- Guides a sprung pin that locks one sprocket of a tracked mini dumper when it is parked.
- Datum: the outer face of the chassis plate, 7.94 mm thick, that carries the sleeve. Distances run outward.
- The sprocket's teeth lie from 106 to 126 mm.
- The pin's head is 17.7 mm in diameter and its stem 12 mm. The head's tip moves from 102 mm (free) to 118 mm (locked).
- A spring of 17 mm outside diameter pushes on the head's rear shoulder, which is at 40 mm when free. The spring is then 46 mm long.
- Locked, a clip on the stem must come to rest at -16 mm.
- A 4.76 mm gusset can brace the sleeve out to 90 mm.
- Load: 2 kN sideways on the pin, at about 112 mm.
- Mud and grit from the track; a press-in wiper, 24 × 5 mm, is available.
- Two per machine, 1,000 a year.

The sleeve reaches as near to the teeth as it safely can, so that little of the pin stands free. It ends at 100 mm, 6 mm short of them.

It is turned from 28 mm S235 bar, drilled and parted, and welded into the chassis plate. An 18 mm bore guides the pin's head and houses the spring, which sits on a floor at -6 mm. Behind this a 12.5 mm bore guides the stem. The inner end, at -16 mm, is the stop for the clip. In the mouth a 24 mm recess, 5 mm deep, takes the wiper, and grease packed behind it keeps the grit out.

At the plate, 2 kN × 112 mm is 224 N·m. A 28/18 mm tube has a section modulus of 1,790 mm³, so it sees 125 MPa even without the gusset. The wall is only 2 mm at the wiper, but the moment there is small.

The part in CadQuery (millimetres):

```python
"""Parking sleeve."""

import cadquery as cq

SLEEVE_D, SLEEVE, WIPER = 28, (-16, -6, 100), (24, 5)  # inner end, spring seat and outer end, from the chassis plate's outer face
LOCK_HEAD = 18
LOCK_STEM = 12

start, floor, end = SLEEVE
sleeve = (
    cq.Workplane("XY", origin=(0, 0, start))
    .circle(SLEEVE_D / 2)
    .extrude(end - start)
    .faces(">Z")
    .workplane(origin=(0, 0, end))
    .hole(LOCK_STEM + 0.5)
    .faces(">Z")
    .workplane(origin=(0, 0, end))
    .cboreHole(LOCK_HEAD, WIPER[0], WIPER[1], end - floor)  # packed with grease behind the wiper
)

result = sleeve
```
